At each end of a sanding machine's welded frame, a rail joins the tops of two corner posts. The machine is lifted by it.

- Posts: 50.8 mm square, 1,048.4 mm apart between their inner faces.
- Lifting eyes screw into round steel bosses, 34.9 mm in diameter and 86 mm long, which stand upright 482 mm to each side of the rail's middle and 25.4 mm from the frame's end.
- The sheet roof lies on top.
- At one end of the machine a dust hood's flange begins 52 mm in from the frame's end, just under the roof.
- Load: the machine weighs 1,200 kg. If only two of the four eyes carry it, each pulls up with 1,200 × 9.81 / 2 = 5.9 kN. Slings may also pull somewhat sideways.
- Two per machine, 300 a year.

Rectangular tube does this job with two saw cuts and two drilled holes. I use S235, 50.8 mm wide, 76.2 mm high and 2.5 mm thick, welded between the posts.

- **Width.** 50.8 mm stays clear of the hood's flange at 52 mm and puts the eyes on the tube's centre line.
- **Holes.** Each boss passes through a 35 mm hole in both the upper and the lower wall and is welded there. Held at two levels over 70 mm apart, it resists a sideways pull that would tear at a single 2.5 mm wall.
- **Strength.** An eye is 42.2 mm from the post: 5,886 × 42.2 = 248,000 N mm. At the holes, counting nothing for the boss, the section modulus is about 6,160 mm³, so even this full moment gives only 40 MPa there. S235 yields at 235 MPa, so light tube is enough.

The rail is the same from either end, so one part serves both ends of the frame.

The part in build123d (millimetres):

```python
"""Top cross rail."""

from build123d import *

T2 = 50.8
T3 = 76.2
LIGHT_WALL = 2.5
SIDES = (-1, 1)
HALF = 575
EYE_X = 482
CUT = Mode.SUBTRACT


def start(axis, span):
    """The sketch plane from which a feature runs over its span."""
    return {"X": Plane.YZ.offset(min(span)), "Y": Plane.XZ.offset(-max(span)), "Z": Plane.XY.offset(min(span))}[axis]


def about(half, middle=0):
    return middle - half, middle + half


def pads(axis, width, height, radius, span, places=((0, 0),), mode=Mode.ADD):
    """Rectangles with rounded corners; a radius of half the width or height gives slots."""
    with BuildSketch(start(axis, span)) as sketch:
        with Locations(*places):
            if 2 * radius == min(width, height):
                SlotOverall(max(width, height), 2 * radius, rotation=0 if width > height else 90)
            elif radius:
                RectangleRounded(width, height, radius)
            else:
                Rectangle(width, height)
    extrude(sketch.sketch, amount=abs(span[1] - span[0]), mode=mode)


def rounds(axis, diameter, span, places=((0, 0),), mode=Mode.ADD):
    with BuildSketch(start(axis, span)) as sketch:
        with Locations(*places):
            Circle(diameter / 2)
    extrude(sketch.sketch, amount=abs(span[1] - span[0]), mode=mode)


def holes(axis, diameter, span, places=((0, 0),)):
    rounds(axis, diameter, span, places, CUT)


def box_tube(axis, width, height, wall, span, middle=(0, 0)):
    pads(axis, width, height, 2 * wall, span, [middle])
    pads(axis, width - 2 * wall, height - 2 * wall, wall, span, [middle], CUT)


with BuildPart() as part:
    box_tube("X", T2, T3, LIGHT_WALL, about(HALF - T2))
    holes("Z", 35, about(T3), [(s * EYE_X, 0) for s in SIDES])

result = part.part
```
